Forty sliding rods a year are wanted for the touch bars of a factory cart. Each rod carries one end of a bar, is pushed out by a spring and works a switch cam at its tail.

Distances run along the rod from the cart's end panel, outward positive, with the bar fully out:
- front bush: bore 35, from -19.5 to 6.5;
- rear bush: bore 20, from -194 to -172.5;
- coil spring round the rod: 27.5 outside, 23.1 inside, from -170.5 to -20.5, where it pushes the rod outward with 51 to 91 N;
- bar socket: a 25 bore starting at 76.5, 36 deep, with an 8 mm upright cross pin at 94.5, a coiled spring pin that grips the rod and sits loosely in 9 mm holes in the socket;
- cam: seated at -194 on the rod's end face, held by one M10 screw.

The rod moves in by 70 and must stay in both bushes. Someone may stand on the bar's end, which puts 1.25 kN on the nearer pin. Wet, dusty floor; no regular greasing.

Close to a wet floor a plain steel rod would rust in its bushes, so this is stainless 303, which also turns well. It is one lathe part with three diameters.

The front length is 34.9, for 0.1 of play in its bush, and runs from -20.5 to 74.5. After 70 of travel its end is at 4.5, still in the bush. The tail is 19.9, which passes through the spring and runs in the rear bush. The step between them is the spring's seat, so no collar or clip is needed.

Someone on the bar's end bends the tail most, behind the step: 1.25 kN x 101 mm x 163 / 177 = 116 N m, or 150 MPa. The nose is 23 in a 25 socket, which lets the bar swing a little on its pin when struck at one end.

The cross hole is drilled in a jig, and the tail has an M10 thread 22 deep.

CAD program (build123d, mm):

```python
"""Plunger."""

from build123d import *

LEAD_IN = 1  # chamfer on seats, bores and shaft ends
LEDGE_OUT = 70
BAR_W = 63.5
BAR_OUT = 140
BAR_GAP = BAR_OUT - BAR_W
BAR_STROKE = BAR_OUT - LEDGE_OUT
BAR_PIN_D = 8
BAR_PIN_AT = BAR_GAP + 18
PLUNGER_NOSE = 23
FRONT_BUSH, REAR_BUSH = (35, 39, 26, 47, 2), (20, 23, 21.5, 30, 1.5)  # ISO 3547: bore, outside, length, flange and its thickness
GUIDE_BORE_DEEP = 175
GUIDE_L = 197
GUIDE_NOSE = BAR_GAP - BAR_STROKE - FRONT_BUSH[4]
SPRING_FITTED = 150
SPRING_SEAT, CAM_FACE, PLUNGER_TAP_DEEP = GUIDE_NOSE - GUIDE_BORE_DEEP, GUIDE_NOSE - GUIDE_L - REAR_BUSH[4], 22


def outline(points):
    """A polygon whose corners may carry a radius as a third number."""
    with BuildSketch() as sketch:
        corners = [p[:2] for p in points]
        area = sum(a[0] * b[1] - a[1] * b[0] for a, b in zip(corners, corners[1:] + corners[:1]))
        Polygon(*(corners if area > 0 else corners[::-1]), align=None)
        for x, y, *radius in points:
            if radius:
                fillet(sketch.vertices().sort_by_distance((x, y, 0))[0], radius[0])
    return sketch.sketch


def lathe_section(steps, bores=()):
    """Half the section of a round piece, in the XZ plane. steps and bores: (diameter, from, to), rising along z; every outside corner has a lead-in."""
    inner = [(d / 2, z) for d, *ends in bores for z in ends] or [(0, steps[0][1]), (0, steps[-1][2])]
    corners = [(d / 2, z) for d, *ends in steps for z in ends] + inner[::-1]
    points = []
    for before, here, after in zip(corners[-1:] + corners, corners, corners[1:] + corners[:1]):
        a, b = Vector(here) - Vector(before), Vector(after) - Vector(here)
        if a.cross(b).Z > 0 and here[0] > 0 and min(a.length, b.length) > 2.2 * LEAD_IN:
            points += [tuple(Vector(here) - a.normalized() * LEAD_IN)[:2], tuple(Vector(here) + b.normalized() * LEAD_IN)[:2]]
        else:
            points.append(here)
    return Plane.XZ * outline(points)


def holes(diameter, places):
    with BuildSketch() as sketch:
        with Locations(*places):
            Circle(diameter / 2)
    return sketch.sketch


step = SPRING_SEAT + SPRING_FITTED
with BuildPart() as plunger:
    revolve(lathe_section([(REAR_BUSH[0] - 0.1, CAM_FACE, step), (FRONT_BUSH[0] - 0.1, step, BAR_GAP - 2), (PLUNGER_NOSE, BAR_GAP - 2, BAR_PIN_AT + 13)]), Axis.Z)
    extrude(Plane.XZ * holes(BAR_PIN_D, [(0, BAR_PIN_AT)]), amount=PLUNGER_NOSE, both=True, mode=Mode.SUBTRACT)
    with Locations(Location((0, 0, CAM_FACE), (180, 0, 0))):
        Hole(5, PLUNGER_TAP_DEEP)  # M10

result = plunger.part
```
